- One of two upright side walls that carry a battery shelf above a sweeper's deck.
- Datum: top of the deck, the machine's centre plane, and the middle of the rack's length.
- The wall's inner face stands 262 mm from the centre plane. The shelf's underside is 221 mm above the deck.
- At the deck it is held by M6 threads 279 mm from the centre plane, 190 mm ahead of and behind the middle, reached from outside.
- Cross braces join it at its ends, 454 mm apart over all.
- Cables pass through it 60 to 130 mm behind the middle, 65 to 130 mm above the deck.
- Load: 110 kg on both walls together, with jolts of 3 g.
- The same piece should fit left and right.
- 200 a year.

Each wall takes half of 110 kg at 3 g, about 1.6 kN, straight down. That is little for steel, so I use 2 mm S235, laser-cut and folded once into an L. The 30 mm foot turns outwards, where a spanner reaches its two screws.

Two windows, 175 × 151 mm, let the cables through. They lie evenly about the middle, so the same wall turned round fits the other side and the cables still find an opening.

What remains beside them is three posts, 32, 40 and 32 mm wide. Thin posts could buckle, so I check them as if hinged at both ends over the window's height: π² × 210,000 × 69 / 151² = 6.3 kN, four times the load. Window corners have a 25 mm radius. The upper edge is left plain for welding to the shelf.

The model, in CadQuery:

```python
"""Rack wall. The left one: x from the machine's centre plane, y rearward from the rack's middle, z up from the floor, with the deck's top at 412."""

import cadquery as cq

CLEAR = {3: 3.4, 4: 4.5, 5: 5.5, 6: 6.6, 8: 9, 10: 11, 12: 13.5}  # ISO 273, medium
BEND_RADIUS = {1.5: 2, 2: 2, 3: 4, 4: 5, 6: 10, 8: 10, 15: 30}  # inside, by thickness
SIDES = (1, -1)

DECK_TOP = 412
RACK_X = 262
RACK_FRONT = -942
RACK_BACK = -488
SHELF_Z = 633
THICKNESS = 2

wall = (
    cq.Workplane("XZ")
    .polyline([
        (RACK_X, SHELF_Z),
        (RACK_X, DECK_TOP),
        (RACK_X + 30, DECK_TOP),
        (RACK_X + 30, DECK_TOP + THICKNESS),
        (RACK_X + THICKNESS, DECK_TOP + THICKNESS),
        (RACK_X + THICKNESS, SHELF_Z),
    ])
    .close()
    .extrude((RACK_BACK - RACK_FRONT) / 2, both=True)
    .edges(cq.selectors.NearestToPointSelector((RACK_X + THICKNESS, 0, DECK_TOP + THICKNESS)))
    .fillet(BEND_RADIUS[THICKNESS])
    .edges(cq.selectors.NearestToPointSelector((RACK_X, 0, DECK_TOP)))
    .fillet(BEND_RADIUS[THICKNESS] + THICKNESS)
)

screws = (
    cq.Workplane("XY", origin=(0, 0, DECK_TOP))
    .pushPoints([(RACK_X + 17, way * 190) for way in SIDES])
    .circle(CLEAR[6] / 2)
    .extrude(THICKNESS)
)

windows = (
    cq.Workplane("YZ", origin=(RACK_X, 0, 0))
    .pushPoints([(way * (20 + 195) / 2, (DECK_TOP + SHELF_Z) / 2) for way in SIDES])
    .rect(195 - 20, SHELF_Z - DECK_TOP - 2 * 35)
    .extrude(THICKNESS)
    .edges("|X")
    .fillet(25)
)

result = wall.cut(screws).cut(windows)
```
